- The fixed foot of a six-axis robot arm. It carries the slewing reducer, and the arm's leads pass up through it.
- Datum: slewing axis, at the mounting face; z up.
- Below: a flat steel seat, 360 mm wide, with four M16 threads at x, y = ±145.
- Above: the reducer's fixed carrier, 176 mm across, its face at z = 172, with twelve M12 threads on a 140 mm circle. A tube flange, 100 × 4 mm and 64 mm in bore, lies under it.
- The reducer's case, 250 mm across, turns. The turning part above starts at z = 228.
- A 26 mm buffer on that part, at radius 139 and z = 212 to 228, must be stopped just beyond -80° and 260°.
- Connector plate: upright at y = -178, with M5 screws at x = ±72, z = 30 and 126.
- Earth: one wire comes in and one goes on to the arm, each with a lug on an M6 screw of its own, from below at x = ±22, y = -108, z = 152.
- Load: 2,300 N m tilting, 1,040 N m slewing.
- 120 a year.

This is a hollow stand with many faces at different heights, so it is sand-cast in iron over one core and then machined. Iron is stiff, and its weight low in the machine does no harm.

The core leaves it open underneath, which gives room for leads and lets the M12 screws go in from below through a 20 mm web. Walls are about 11 mm. Tilting stresses a full ring of that size by 2,300 N m / 880,000 mm³ = 2.6 MPa, so casting sets the thickness, not strength.

The foot is 343 mm square with 18 mm holes. A box on one side carries the connector plate and opens into the hollow.

A rim shields the turning case and ends at z = 224, 4 mm under the part above. Inside it, a cast lug 22 mm wide at -90° meets the buffer. With its draft, half of the lug and half of the buffer make 10 + 13 mm at radius 139. That takes 9.5° on either side, so the stops lie half a degree beyond -80° and 260°.

CAD program (FreeCAD, mm):

```python
"""Pedestal."""

import math
import FreeCAD as App
import Part
from FreeCAD import Vector

TOP = App.Rotation()
SIDE = App.Rotation(Vector(1, 0, 0), 90)
CENTRE = [(0, 0)]


def polar(radius, angle):
    return radius * math.cos(math.radians(angle)), radius * math.sin(math.radians(angle))


def ring(diameter, count, start=0):
    return [polar(diameter / 2, start + k * 360 / count) for k in range(count)]


def grid(us, vs):
    return [(u, v) for u in us for v in vs]


def both(half, middle=0):
    return middle - half, middle + half


DRAFT, STOCK, SPOT, LEAD = 1.5, 3, 2, 0.5
PITCH = {5: 0.8, 6: 1}
TAP_DRILL = {5: 4.2, 6: 5}
CLEAR = {12: 13.5, 16: 18}
J1_CARRIER, J1_CARRIER_HOLES = 176, ring(140, 12, 15)
CARRIER_SEAT = 4
FOOT, FOOT_THICK, FOOT_HOLES = 343, 22, grid(both(145), both(145))
PEDESTAL_RIM, PEDESTAL_TOP = 326, 224
J1_FACE, J1_SEAT = 172, 152  # carrier's face, and the seat of its screws
PANEL_FACE = 178
PANEL_UP = 78
PANEL_HOLES = grid(both(72), both(48, PANEL_UP))
TUBE_FLANGE = (100, 4)
STOP_RADIUS = 139
STOP_LUG = 22
PEDESTAL_EARTHS = grid(both(22), (-108,))


def on(plane, points, height=0):
    """Places on a face that looks along the plane's normal."""
    return [App.Placement(plane.multVec(Vector(u, v, height)), plane) for u, v in points]


def under(plane, points, height=0):
    """Places on a face that looks the other way."""
    turn = App.Placement(Vector(0, 0, 0), App.Rotation(Vector(1, 0, 0), 180))
    return [place * turn for place in on(plane, points, height)]


def oblong(us, vs, height, radius):
    """A rectangle parallel to XY, its corners rounded."""
    (u0, u1), (v0, v1) = us, vs
    centres = [
        (u1 - radius, v1 - radius),
        (u0 + radius, v1 - radius),
        (u0 + radius, v0 + radius),
        (u1 - radius, v0 + radius),
    ]
    arcs = [
        Part.makeCircle(radius, Vector(u, v, height), Vector(0, 0, 1), 90 * k, 90 * k + 90)
        for k, (u, v) in enumerate(centres)
    ]
    edges = []
    for arc, following in zip(arcs, arcs[1:] + arcs[:1]):
        start = arc.valueAt(arc.LastParameter)
        end = following.valueAt(following.FirstParameter)
        edges += [arc, Part.makeLine(start, end)]
    return Part.Wire(edges)


def drafted(us, vs, z, radius, height, taper):
    """A rounded block that narrows upwards."""
    inset = height * math.tan(math.radians(taper))
    base = oblong(us, vs, z, radius)
    top = oblong((us[0] + inset, us[1] - inset), (vs[0] + inset, vs[1] - inset), z + height, radius - inset)
    return Part.makeLoft([base, top], True, True)


def turned(profile):
    """The solid of a turned profile that is given as (diameter, z)."""
    points = [Vector(d / 2, 0, z) for d, z in profile]
    face = Part.Face(Part.makePolygon(points + points[:1]))
    return face.revolve(Vector(0, 0, 0), Vector(0, 0, 1), 360)


def round_rim(solid, z, radius, shortest=0):
    """Fillets the circle that lies at height z."""
    edges = [e for e in solid.Edges if abs(e.CenterOfMass.z - z) < 0.01 and e.Length > shortest]
    return solid.makeFillet(radius, edges)


def sink(places, profile):
    """A round cutter at each place."""
    tool = turned(profile)
    return [tool.transformed(place.toMatrix()) for place in places]


def drilled(places, d, depth):
    """Through holes."""
    return sink(places, [(0, 0), (d, 0), (d, -depth), (0, -depth)])


def drill_point(d):
    return d / 2 * math.tan(math.radians(20))


def tapped(places, size, depth):
    core, deep = TAP_DRILL[size], depth + 3 * PITCH[size]
    return sink(places, [(0, 0), (size, 0), (size, -depth), (core, -depth), (core, -deep), (0, -deep - drill_point(core))])


def spot_faced(places, d, depth):
    return sink(places, [(0, 0), (d, 0), (d, -depth), (0, -depth)])


def bored(places, *steps):
    """A stepped bore: (diameter, depth), or (diameter, depth, lead-in) for a seat."""
    profile, top = [(0, 0)], 0
    for d, depth, *lead in steps:
        profile += [(d + 2 * lead[0], -top), (d, -top - lead[0])] if lead else [(d, -top)]
        profile.append((d, -depth))
        top = depth
    return sink(places, [*profile, (0, -top)])


floor = J1_FACE + CARRIER_SEAT


def pedestal_form():
    form = drafted(both(FOOT / 2), both(FOOT / 2), -STOCK, 28, FOOT_THICK + SPOT + STOCK, DRAFT)
    lean = math.atan2(9 / 2, PEDESTAL_TOP)
    body = turned([
        (0, 0),
        (PEDESTAL_RIM + 9, 0),
        (PEDESTAL_RIM + 2 * 2 * math.sin(lean), PEDESTAL_TOP - 2 * math.cos(lean)),
        (PEDESTAL_RIM - 2 * 2, PEDESTAL_TOP),
        (0, PEDESTAL_TOP),
    ])
    form = form.fuse(body).removeSplitter()
    form = round_rim(form, FOOT_THICK + SPOT, 3, 1000)
    form = form.fuse(drafted(both(90), (-PANEL_FACE - 5, -100), -STOCK, 6, PANEL_UP + 64, 1.2)).removeSplitter()  # connector box
    recess = Part.makeCone(305 / 2, 310 / 2, PEDESTAL_TOP + 20 - floor, Vector(0, 0, floor))
    form = form.cut(round_rim(recess, floor, 3))  # the rim hides the reducer
    lug = drafted(both(STOP_LUG / 2), (-160, 11 - STOP_RADIUS), floor - 1, 3, PEDESTAL_TOP - floor, DRAFT)
    return form.fuse(lug).removeSplitter()  # the turret's buffer stops here


def pedestal_room():
    ceiling = J1_SEAT - SPOT
    room = round_rim(Part.makeCone(314 / 2, 306 / 2, ceiling + 20, Vector(0, 0, -20)), ceiling, 10)
    room = room.fuse(drafted(both(62), (-PANEL_FACE + 9, -100), -20, 10, PANEL_UP + 66, 1.2))
    height = floor - J1_SEAT + 4
    core = Part.makeCone(28, 28 - height * math.tan(math.radians(1)), height, Vector(0, 0, J1_SEAT - 4))
    return room.fuse(core).removeSplitter()


def panel_seat():
    return Part.makeBox(200, 12, 170, Vector(-100, -PANEL_FACE - 12, -10))


def panel_window():
    window = Part.Face(oblong(both(58), (14, 119), PANEL_FACE - 18, 11)).extrude(Vector(0, 0, 20))
    return window.transformed(App.Placement(Vector(0, 0, 0), SIDE).toMatrix())


pedestal = pedestal_form().cut(pedestal_room())
pedestal = pedestal.cut(Part.makeBox(400, 400, 30, Vector(-200, -200, -30)))
for tools in (
    spot_faced(on(TOP, FOOT_HOLES, FOOT_THICK + SPOT), 32, SPOT),
    drilled(on(TOP, FOOT_HOLES, FOOT_THICK), CLEAR[16], FOOT_THICK),
    bored(on(TOP, CENTRE, floor), (J1_CARRIER, CARRIER_SEAT, LEAD), (TUBE_FLANGE[0], CARRIER_SEAT + TUBE_FLANGE[1] + 0.5, LEAD), (64, 28)),
    spot_faced(under(TOP, J1_CARRIER_HOLES, J1_SEAT - SPOT), 22, SPOT),
    drilled(on(TOP, J1_CARRIER_HOLES, J1_FACE), CLEAR[12], J1_FACE - J1_SEAT),
    spot_faced(under(TOP, PEDESTAL_EARTHS, J1_SEAT - SPOT), 40, SPOT),
    tapped(under(TOP, PEDESTAL_EARTHS, J1_SEAT), 6, 11),
    [panel_seat()],
    [panel_window()],
    tapped(on(SIDE, PANEL_HOLES, PANEL_FACE), 5, 10),
):
    pedestal = pedestal.cut(tools)

result = pedestal.removeSplitter()
Part.show(result)
```
